A spraying aircraft's plastic tank rests on four brackets, each fixed under an 18 mm round rail, which is powder-coated. Design that bracket. Datum is the rail's axis, with y toward the tank and z up.

- The tank has a ledge whose underside is at z -11. It can be supported from y 28 to y 45, over a width of 46 mm along the rail.
- A 3 mm plate, 30 mm long, lies on top of the rail at z 9. It must be drawn down by two M3 screws, 9 mm each side of the middle at y -12.5.
- An M3 bolt also comes down through plate and rail on the axis, and stops the bracket from turning. It needs a thread below the rail.

The worst bracket carries 160 N, at full thrust with a full tank. Expect fertiliser and vibration. 2,000 a year.

Everything here except the screw holes has the same section along the rail, so it is an extrusion. It is 6063-T6, sawn to 30 mm, drilled, tapped and anodised.

The section cradles the lower half of the rail at 9.25 mm radius. The bare rail's 9 mm would be too tight: some 0.08 mm of powder coat makes the rail 18.16 mm across, and it won't go down into an 18 mm cradle. In 18.5 mm it has 0.17 mm to spare at each side. The wall's inner face stands at y -9.25 to match. The cradle keeps its bottom at z -9. On the outer side it rises to z 9, which is 0.16 mm below the coated rail's top, so the plate bears on the rail first and its two screws nip the rail. The tapped holes for the two plate screws go 10.5 mm down into that wall. Under the rail 6 mm of metal is left for the axis bolt's thread.

On the tank side a 4 mm shelf reaches to y 43 with its top at z -11. It is the weak part. With the load in the middle of its contact with the ledge, y 28 to 43, it bends about its root at y 18 with 160 N x 17.5 mm = 2.8 N m. Over 30 x 4²/6 = 80 mm³ that is 35 MPa. If the ledge bore only on the tip, it would be 50 MPa, still safe for this alloy.

CAD program (CadQuery, mm):

```python
"""Hanger cap."""

import cadquery as cq

RAIL_D = 18
CRADLE_PLAY = 0.25  # at each side, for the rail's powder coat
HANGER_L = 30
HANGER_BACK = 16
HANGER_SCREW_X = 9
SHELF_Z, SHELF_T, SHELF_REACH, HANGER_SCREW_DEEP = -11, 4, 43, 10.5  # the cap's shelf reaches under the tank's ledge and bears the load

R_RAIL, SHELF_BOTTOM = RAIL_D / 2, SHELF_Z - SHELF_T
HANGER_SCREWS = [(x, -(HANGER_BACK + R_RAIL) / 2) for x in (-HANGER_SCREW_X, HANGER_SCREW_X)]


def hanger_cap_body():
    return (
        cq.Workplane("YZ")
        .polyline([(-HANGER_BACK, R_RAIL), (-HANGER_BACK, SHELF_Z + 3), (-R_RAIL, SHELF_BOTTOM), (SHELF_REACH, SHELF_BOTTOM), (SHELF_REACH, SHELF_Z), (R_RAIL + 9, SHELF_Z),
                   (R_RAIL + 2.5, 0), (-R_RAIL + 2, 0), (-R_RAIL + 2, R_RAIL)])
        .close()
        .extrude(HANGER_L / 2, both=True)
        .edges("|X")
        .fillet(0.5)
    )


def cradle():
    r = R_RAIL + CRADLE_PLAY
    return (
        cq.Workplane("YZ", origin=(0, 0, CRADLE_PLAY))  # so that the rail still rests at z = -R_RAIL
        .moveTo(-r, RAIL_D)
        .lineTo(-r, 0)
        .threePointArc((0, -r), (r, 0))
        .lineTo(r, RAIL_D)
        .close()
        .extrude(HANGER_L, both=True)
    )


result = (
    hanger_cap_body()
    .cut(cradle())
    .copyWorkplane(cq.Workplane("XY", origin=(0, 0, R_RAIL)))
    .pushPoints(HANGER_SCREWS)
    .hole(3, HANGER_SCREW_DEEP)
    .copyWorkplane(cq.Workplane("XY"))
    .pushPoints([(0, 0)])
    .hole(3, -SHELF_BOTTOM)
)
```
